A PVC collar for a robot's mast comes up through the 3 mm ABS lid and has to be clamped to it by hand, from above, in a place that gets wet with disinfectant. Under the lid the collar has a flange 102 mm across; above the lid it has an M90 × 2 thread from 1 to 25 mm over the lid's surface, then a plain body 84 mm across, with a set screw at 57 mm that must stay accessible. The lid's hole is 90.8 mm, in a flat sunk seat 120 mm across. A 60 N push on the mast's head, 455 mm above, tries to pry the joint open. The nut comes off whenever the lid does, and 600 are needed yearly.

The push makes 60 × 0.455 = 27 N m at the lid, so the nut should bear as far out as it can. At 116 mm across it nearly fills the 120 mm seat, and its edge takes about 27 / 0.058 = 470 N, which is nothing for a thread of 90 mm.

I turn it from thick PVC tube, the collar's own material, which withstands the disinfectant. The wall is 13 mm at the thread. A mould for an internal thread this large wouldn't pay at 600 a year.

The thread runs 26 mm up from the bottom face and covers all of the collar's. A 4 mm relief above it lets the threading tool run out. At the top a 4 mm lip closes in to 84.8 mm, 0.4 mm from the collar's body, and hides the thread.

The nut is 34 mm high, well below the set screw. Twenty flutes, 1.5 mm deep, run down 22 mm from the top for wet hands, so no spanner is needed.

The model, in FreeCAD:

```python
"""Collar nut."""

import FreeCAD as App
import Part
from FreeCAD import Vector

COLLAR_D = 84
COLLAR_THREAD = 90
NUT_D, NUT_H = 116, 34
NUT_LIP, NUT_RELIEF, NUT_FLUTES, FLUTE_D, FLUTE_DEPTH, FLUTE_H = 4, 4, 20, 10, 1.5, 22

rim, thread, lip, under = NUT_D / 2, COLLAR_THREAD / 2, COLLAR_D / 2 + 0.4, NUT_H - NUT_LIP

nut = Part.makeCylinder(rim, NUT_H - 2)
nut = nut.fuse(Part.makeCone(rim, rim - 2, 2, Vector(0, 0, NUT_H - 2)))
nut = nut.cut(Part.makeCylinder(lip, NUT_H))
nut = nut.cut(Part.makeCylinder(thread, under - NUT_RELIEF))
nut = nut.cut(Part.makeCylinder(thread + 0.3, NUT_RELIEF, Vector(0, 0, under - NUT_RELIEF)))

flute = Part.makeCylinder(FLUTE_D / 2, FLUTE_H, Vector(rim + FLUTE_D / 2 - FLUTE_DEPTH, 0, NUT_H - FLUTE_H))
flutes = [flute.rotated(Vector(0, 0, 0), Vector(0, 0, 1), i * 360 / NUT_FLUTES) for i in range(NUT_FLUTES)]
nut = nut.cut(flutes)

result = nut.removeSplitter()
Part.show(result)
```
